The only control on a floor robot is a push button in the middle of its top. It works a latching switch on a board below. Someone may press its edge with 50 N, and the switch must not bear that.

Take the switch's axis and the board's upper face as datum; y points to the rear.

- Switch: body 8 × 8 × 8 high; plunger 3 (x) × 2.5 (y), its top at 13.5, sprung upward; it latches 1.5 down and bottoms 2.8 down.
- Board: 1.6 thick, with two free holes, 2.4 across, at x = ±11.8, y = 0.
- Gearbox roof: at height 7.1, from y = -9.3 forward.
- Cover: hole 24.8 across, from 11.1 to its top at 14.1.
- A socket on the board starts at y = 14.4; screw heads start at x = ±15.

The button must stay in when the robot is turned over, and be easy to find by touch. Yearly need: 200,000.

An edge push must go to something solid other than the switch, so the stops decide the shape. Three legs, 1.6 × 8, end 2.5 above the board, left, right and rear. At the front the flange's underside stands 2.5 above the gearbox roof. All land together at full travel, 2.5 down, which is 0.3 before the plunger bottoms. On one leg, 50 N over about 9 mm², net of the guide hole, is 5.5 MPa, which ABS takes easily.

The cap is 24 across, leaving 0.4 round its top, and stands 1 mm proud of the cover to be felt. Latched, it lies 0.5 below the cover's top, and a finger finds the step down instead. A flange 28 across is too big for the hole and keeps it in. Two pins, 2 across at their tips, run on from the side legs through the board's holes and keep the cap upright.

The plunger is pressed 2.6 deep into a socket 0.05 tighter than itself. Behind the 1.6 mm face, crossed ribs 2 deep stiffen the cap. All of this draws in one line, so it is a single moulding without slides.

The part in build123d (millimetres):

```python
"""Button. Its origin is the middle of its face. The cover's hole and two pins in the board guide it, and its flange keeps it in.
At full travel three legs land on the board and the flange's front on the gearbox, so the switch bears no more than its spring."""

from math import radians, tan
from build123d import *

WALL = 1.6
RIB = 1.2
DRAFT = 0.6
ROOT_R = 0.5
LEAD_IN = 0.3
SNUG = 0.05
BOSS_D = 5.5
BUTTON_D, BUTTON_TOP = 24, 61
BUTTON_FLANGE_D = 28
BUTTON_TRAVEL = 2.5
SOCKET_DEPTH = 2.6
LEG_R = 11.8
LEG_W = 8
LEG_ANGLES = (0, 180, 90)
LEG_PIN_D = 2
LEG_PINS = [(side * LEG_R, 0) for side in (-1, 1)]
MOTOR_H = 15
MOTOR_Z = 43.8
CASE_ROOF = MOTOR_Z + MOTOR_H / 2 + 0.1
CASE_TOP = CASE_ROOF + WALL
SWITCH_H = 8
PLUNGER = (3, 2.5)
PLUNGER_H = 5.5
BOARD_T = 1.6
BOARD_TOP = BUTTON_TOP - WALL - PLUNGER_H - SWITCH_H
BOARD_Z = BOARD_TOP - BOARD_T
ON_BASE = (Align.CENTER, Align.CENTER, Align.MIN)
CUT = Mode.SUBTRACT


def around(angles, radius=0):
    """Places about the z axis, each with its x pointing outward."""
    return Locations(*[Rot(0, 0, angle) * Pos(radius, 0) for angle in angles])


def post(d, start, end, draft=DRAFT, mode=Mode.ADD):
    """A round post or hole, d across at height start, that grows by its draft toward end (or shrinks, if that is negative)."""
    height = abs(end - start)
    radii = [d / 2, d / 2 + height * tan(radians(draft))][:: 1 if end > start else -1]
    with Locations((0, 0, min(start, end))):
        if draft:
            Cone(*radii, height, align=ON_BASE, mode=mode)
        else:
            Cylinder(d / 2, height, align=ON_BASE, mode=mode)


def block(width, length, radius, start, end, draft=DRAFT, mode=Mode.ADD):
    """Like post, with a rectangle whose corners have that radius."""
    height = abs(end - start)
    grow = max(height * tan(radians(draft)), 0)
    with BuildPart() as body:
        with BuildSketch():
            if radius:
                RectangleRounded(width + 2 * grow, length + 2 * grow, radius + grow)
            else:
                Rectangle(width + 2 * grow, length + 2 * grow)
        extrude(amount=height, taper=abs(draft))
    wide, narrow = (end, start) if draft > 0 else (start, end)
    add(Location((0, 0, wide), (0 if narrow > wide else 180, 0, 0)) * body.part, mode=mode)


def rib(start, end, top, root, thickness=RIB):
    """A drafted rib along x."""
    with Locations(((start + end) / 2, 0)):
        block(abs(end - start), thickness, 0, top, root)


BUTTON_FLANGE_TOP = CASE_TOP + BUTTON_TRAVEL + RIB - BUTTON_TOP  # from the button's face

flange_foot, leg_foot = BUTTON_FLANGE_TOP - RIB, BOARD_TOP + BUTTON_TRAVEL - BUTTON_TOP
with BuildPart() as button:
    post(BUTTON_D, 0, flange_foot, 1)
    fillet(button.edges().sort_by(Axis.Z)[-1], 0.6)
    post(BUTTON_FLANGE_D, BUTTON_FLANGE_TOP, flange_foot, 0)
    post(BUTTON_D - 2 * WALL, -WALL, flange_foot, 1, CUT)
    stem_end = -WALL - SOCKET_DEPTH
    post(BOSS_D + 0.5, stem_end, -WALL, 1)
    fillet([edge for edge in button.edges().filter_by(GeomType.CIRCLE) if abs(edge.center().Z + WALL) < 0.01], ROOT_R)
    with around((0, 90)):
        rib(-BUTTON_D / 2 + 1, BUTTON_D / 2 - 1, -WALL - 2, -WALL, 1)
    with around(LEG_ANGLES, LEG_R):
        block(WALL, LEG_W, 0.4, leg_foot, flange_foot)
    pin_tip = BOARD_Z - 0.6 - BUTTON_TOP
    with Locations(*LEG_PINS):
        post(LEG_PIN_D, pin_tip, flange_foot)
        post(LEG_PIN_D, pin_tip, pin_tip - 0.5, -45)
    socket = [size - SNUG for size in PLUNGER]
    block(*socket, 0, stem_end, -WALL, 0, CUT)
    block(socket[0] + 2 * LEAD_IN, socket[1] + 2 * LEAD_IN, 0, stem_end, stem_end + LEAD_IN, -45, CUT)

result = button.part
```
